- Transmits torque between the last two meshes of a small servo, turning on a fixed, hardened 1.5 mm pin.
- Datum: the gear's underside, which runs on a hub of the gear below.
- Input: a pinion with 11 teeth, module 0.25, 25 degrees, shift +0.35, 5.125 mm away, reaching up to 1.65 mm. Reduction 30:11.
- Output: a gear with 28 teeth, module 0.3, 25 degrees, shift -0.4, 5.85 mm away, from 1.8 to 4.7 mm. Reduction 28:11.
- A fixed ceiling lies at 4.85 mm, and side walls 4.4 mm from the axis.
- Stall: 1.08 N m at the output gear. A third of it lasts.
- Play adds directly to the flap's, so keep it small. Greased.
- Make 4,000 a year.

The two ratios set a 30-tooth wheel and an 11-tooth pinion, and the pinion decides the material. At a stall it carries 1.08 / 0.0042 = 257 N. Over 2.9 mm of face at module 0.3 that is 296 MPa before tooth form and notch, and an estimated 1,000 MPa with them. It needs case-hardened steel, here 16MnCr5.

Wheel and pinion are moulded as one, so no joint has to carry the torque. The pinion is shifted out by 0.4 module, which leaves 0.67 mm of rim over the bore, and its roots are fully rounded. The wheel is 1.6 mm thick and 7.8 mm across, 0.5 mm clear of the walls.

The bore is reamed to 1.51 mm, for 0.01 mm of play on the pin. The gear is 4.82 mm high and so has 0.03 mm of end play. A hub 2.8 mm across stands 0.07 mm past the pinion and keeps the teeth's ends off the ceiling.

The part in CadQuery (millimetres):

```python
"""Fourth gear."""

import math
import cadquery as cq

LOWER_H, MIDDLE_H, TOP_H = 18.3, 9.2, 8
BASE_Z = 6.3  # base of the case above the frame's lower edge
MIDDLE_Z = BASE_Z + LOWER_H
TOP_Z = MIDDLE_Z + MIDDLE_H
CASE_TOP = TOP_Z + TOP_H
WINDOW_H = 20
WINDOW_Z = BASE_Z + 4.5
MOTOR_TOP = WINDOW_Z + WINDOW_H
MOTOR_SHAFT = 1
BOND = 0.02
MODULE = (0.15, 0.15, 0.2, 0.25, 0.3)
PINION_TEETH = (12, 13, 13, 11, 11)
WHEEL_TEETH = (42, 55, 38, 30, 28)
FACE = (0.45, 0.5, 0.8, 1.6, 2.9)
PRESSURE_ANGLE = (20, 20, 20, 25, 25)
SHIFT = (0.4, 0.4, 0.45, 0.35, 0.4)  # in modules; pinions are shifted out, which leaves a thick rim round the bore
PINION_ADDENDUM, PINION_DEDENDUM = (0.75, 0.75, 0.8, 0.85, 0.85), (1.25, 1.25, 1.25, 1.15, 1.15)  # in modules; stub teeth with tips 0.1 wide
WHEEL_ADDENDUM, WHEEL_DEDENDUM = (1, 1, 1, 0.95, 0.95), 1.25  # in modules
BACKLASH = (0.01, 0.01, 0.01, 0.005, 0.005)  # taken off each tooth; with RUN the output has 0.5 degrees of free play
WHEEL_GAP, END_PLAY, PINION_OVER = 0.2, 0.03, 0.05  # between two wheels; over each gear; a pinion beyond its wheel
DECK, BOSS_H = 0.7, 0.15
CENTRES = [MODULE[k] * (PINION_TEETH[k] + WHEEL_TEETH[k]) / 2 for k in (0, 3, 3, 3, 4)]  # three meshes span the same two pins
WHEEL_SHIFT = [a / m - (p + w) / 2 - x for a, m, p, w, x in zip(CENTRES, MODULE, PINION_TEETH, WHEEL_TEETH, SHIFT)]
LEVEL = [MOTOR_TOP + DECK + BOSS_H + WHEEL_GAP * k + sum(FACE[:k]) for k in range(5)]  # underside of each wheel
PIN_A_D = 1
PIN_B_D = 1.5
RUN, BORE_EDGE = 0.01, 0.1  # play of a gear on its pin; bores this small can't be ground, so the hardened gears are gauged and sorted to the pins' grades
GEAR_BORE = (MOTOR_SHAFT + BOND, PIN_A_D + RUN, PIN_B_D + RUN, PIN_A_D + RUN, PIN_B_D + RUN)
UPPER_BEARING = (5, 9, 2.5)
TOP_SKIN = 0.45
UPPER_BEARING_Z = CASE_TOP - TOP_SKIN - UPPER_BEARING[2]


def polar(radius, angle):
    return radius * math.cos(angle), radius * math.sin(angle)


def toothed(module, teeth, pressure_angle, shift, root, tip, thinning=0):
    """The outline of an involute gear with a tooth on +X; one arc, tangent to both flanks, rounds each root."""
    alpha, gap = math.radians(pressure_angle), math.pi / teeth
    base = module * teeth / 2 * math.cos(alpha)
    half = (module * (math.pi / 2 + 2 * shift * math.tan(alpha)) - thinning) / (module * teeth) + math.tan(alpha) - alpha  # of a tooth, on the base circle

    def flank(roll, side, middle):
        """A point on a flank of the tooth whose middle is at this angle."""
        return polar(base * math.hypot(1, roll), middle + side * (half - roll + math.atan(roll)))

    def lowest(roll):
        """The root radius that an arc leaves if it touches the flanks at this roll angle."""
        turn = roll + gap - half
        return base * (1 / math.cos(turn) - math.tan(turn) + roll)

    top = math.sqrt(tip ** 2 - base ** 2) / base
    foot = min((top * k / 1000 for k in range(1000)), key=lambda roll: abs(lowest(roll) - root))
    rolls = [foot + (top - foot) * k / 4 for k in range(5)]
    outline = cq.Workplane("XY")
    for k in range(teeth):
        middle = 2 * gap * k
        outline = (
            outline
            .spline(
                [flank(roll, -1, middle) for roll in rolls],
                tangents=[polar(1, middle - (half - roll)) for roll in (foot, top)],
            )
            .threePointArc(polar(tip, middle), flank(top, 1, middle))
            .spline(
                [flank(roll, 1, middle) for roll in reversed(rolls)],
                tangents=[polar(-1, middle + half - roll) for roll in (top, foot)],
            )
            .threePointArc(polar(lowest(foot), middle + gap), flank(foot, -1, middle + 2 * gap))
        )
    return outline.close()


def pinion_radii(mesh):
    """Root and tip."""
    return [MODULE[mesh] * (PINION_TEETH[mesh] / 2 + SHIFT[mesh] + height) for height in (-PINION_DEDENDUM[mesh], PINION_ADDENDUM[mesh])]


def wheel_radii(mesh):
    """Root and tip."""
    return [MODULE[mesh] * (WHEEL_TEETH[mesh] / 2 + WHEEL_SHIFT[mesh] + height) for height in (-WHEEL_DEDENDUM, WHEEL_ADDENDUM[mesh])]


def pinion_outline(mesh):
    return toothed(MODULE[mesh], PINION_TEETH[mesh], PRESSURE_ANGLE[mesh], SHIFT[mesh], *pinion_radii(mesh), BACKLASH[mesh])


def wheel_outline(mesh):
    return toothed(MODULE[mesh], WHEEL_TEETH[mesh], PRESSURE_ANGLE[mesh], WHEEL_SHIFT[mesh], *wheel_radii(mesh), BACKLASH[mesh])


def thrust_hub_r(axis):
    """The hub on a pinion's end stays just inside the roots of its teeth."""
    return pinion_radii(axis)[0] - MODULE[axis] / 10


def gear_height(axis):
    """A gear reaches from its own level to just under what lies above it."""
    return (UPPER_BEARING_Z if axis == 4 else LEVEL[axis + 1]) - END_PLAY - LEVEL[axis - 1]


axis = 4

# Moulded in steel, since a hob for the pinion would need far more run-out than the 0.2 above the wheel
pinion = pinion_outline(axis).extrude(FACE[axis - 1] + WHEEL_GAP + FACE[axis] + PINION_OVER)
wheel = wheel_outline(axis - 1).extrude(FACE[axis - 1])
hub = cq.Workplane("XY").circle(thrust_hub_r(axis)).extrude(gear_height(axis))  # keeps the teeth's ends off what lies above
gear = (
    pinion.union(wheel).union(hub)
    .faces("<Z").workplane(origin=(0, 0, 0))
    .cskHole(GEAR_BORE[axis], GEAR_BORE[axis] + 2 * BORE_EDGE, 90)
)

result = gear
```
